When the wearer of an exoskeleton stands on one leg, a spring and a buffer keep his pelvis level. One pair lies on each side of the middle plane, along a common crosswise axis. Design their shared support, 20 a year. The springs are 32 mm outside and 45 mm long as fitted. Their outer ends rest 52 mm from the middle plane. A buffer, 20 mm across and also 45 mm long, stands inside each spring on an M5 stud 6 mm long. The support hangs from a flat face 22 mm above the axis, which has two M6 threads, 12 mm deep, in the middle plane and 24 mm to front and rear. One side may push with 1.2 kN while the other is slack. A cooler stands 45 mm behind the axis.

Spring length and outer ends put the two inner seats 7 mm from the middle plane. I make the body 20 mm thick and sink a 33 mm pocket 3 mm deep into each side, so that the springs can't slip off. An M5 thread runs right through the 14 mm between the pockets and takes both studs.

The body follows the springs with a radius of 18.5 mm. At the top it widens into a bar 64 mm long and 10 mm thick, which holds the two M6 screws outside the springs, where a key reaches them from below.

A push of 1.2 kN on 22 mm is 26 N m. It tips the bar about its edge, 10 mm from the screws, and adds about 1.3 kN to each, which an M6 takes easily. The piece is milled from 7075-T6, tumbled and anodised.

The model, in build123d:

```python
"""Spring seat. It hangs by its bar from the flat face above; the springs lie along y, and their axis crosses the middle plane at the origin."""

import math
from build123d import *

CLEAR = {2.5: 2.9, 3: 3.4, 4: 4.5, 5: 5.5, 6: 6.6, 8: 9}
X, Y, Z = Vector(1, 0, 0), Vector(0, 1, 0), Vector(0, 0, 1)
SIDES = (-1, 1)


def polar(radius, degrees, about=(0, 0)):
    return about[0] + radius * math.cos(math.radians(degrees)), about[1] + radius * math.sin(math.radians(degrees))


def heading(a, b):
    return math.degrees(math.atan2(b[1] - a[1], b[0] - a[0]))


BEAM_HUB = 20
PELVIS_RIB = 10
SPRING_DROP = 42
SPRING_D = 32
SPRING_POCKET = 3
SEAT_HALF = 32
SEAT_R = 18.5
SEAT_BAR = 10
SEAT_BOLT = 24


def chain(runs):
    """A face bounded by runs, (corner,) or (start, middle, end), and by straight lines between them."""
    with BuildSketch() as sketch:
        with BuildLine():
            for run, after in zip(runs, runs[1:] + runs[:1]):
                if len(run) == 3:
                    ThreePointArc(*run)
                if math.dist(run[-1], after[0]) > 1e-6:
                    Line(run[-1], after[0])
        make_face()
    return sketch.sketch


def corner_runs(corners):
    runs = []
    for before, (x, y, *radius), after in zip(corners[-1:] + corners[:-1], corners, corners[1:] + corners[:1]):
        if not any(radius):
            runs.append([(x, y)])
            continue
        way, r = heading(before, (x, y)), radius[0]
        turn = (heading((x, y), after) - way + 180) % 360 - 180
        side = math.copysign(90, turn)
        centre = polar(r, way + side, polar(-r * math.tan(math.radians(abs(turn) / 2)), way, (x, y)))
        runs.append([polar(r, way - side + turn * k / 2, centre) for k in range(3)])
    return runs


def outline(corners):
    """A polygon of (x, y) or (x, y, corner radius)."""
    return chain(corner_runs(list(corners)))


def belt_runs(wheels):
    ways = [heading(a, b) - math.degrees(math.asin((b[2] - a[2]) / math.dist(a[:2], b[:2]))) for a, b in zip(wheels, wheels[1:] + wheels[:1])]
    runs = []
    for (x, y, r), come, go in zip(wheels, ways[-1:] + ways[:-1], ways):
        turn = (go - come) % 360 if r > 0 else -((come - go) % 360)
        runs.append([polar(r, come - 90 + turn * k / 2, (x, y)) for k in range(3 if r else 1)])
    return runs


def belt(wheels):
    """The outline that runs anticlockwise round circles (x, y, radius); a negative radius is a hollow, 0 a corner."""
    return chain(belt_runs(list(wheels)))


def rectangle(x0, x1, y0, y1, r=0):
    return outline([(x0, y0, r), (x1, y0, r), (x1, y1, r), (x0, y1, r)])


def along_y(sketch, y0, y1, mode=Mode.ADD):
    """Extrudes a sketch in (x, z)."""
    return extrude(Plane.XZ.offset(-y0) * sketch, abs(y1 - y0), Y * math.copysign(1, y1 - y0), mode=mode)


def facing(point, way=Z, spin=0):
    """The place at a point whose z points that way."""
    return Location(Plane(origin=point, x_dir=Z if abs(Vector(way).X) > 0.99 else X, z_dir=way)) * Rot(0, 0, spin)


def drill(points, way, d, depth, mode=Mode.SUBTRACT):
    """Holes into a face that looks that way."""
    with Locations(*[facing(p, way) for p in points]):
        Cylinder(d / 2, depth, align=(Align.CENTER, Align.CENTER, Align.MAX), mode=mode)


top = SPRING_DROP - BEAM_HUB
with BuildPart() as part:
    along_y(belt([(0, 0, SEAT_R), (SEAT_R, top, 0), (-SEAT_R, top, 0)]), -PELVIS_RIB, PELVIS_RIB)
    along_y(rectangle(-SEAT_HALF, SEAT_HALF, top - SEAT_BAR, top), -PELVIS_RIB, PELVIS_RIB)
    for s in SIDES:
        drill([(0, s * PELVIS_RIB, 0)], Y * s, SPRING_D + 1, SPRING_POCKET)
    drill([(0, PELVIS_RIB, 0)], Y, 5, 2 * PELVIS_RIB)
    drill([(s * SEAT_BOLT, 0, top) for s in SIDES], Z, CLEAR[6], SEAT_BAR)

result = part.part
```
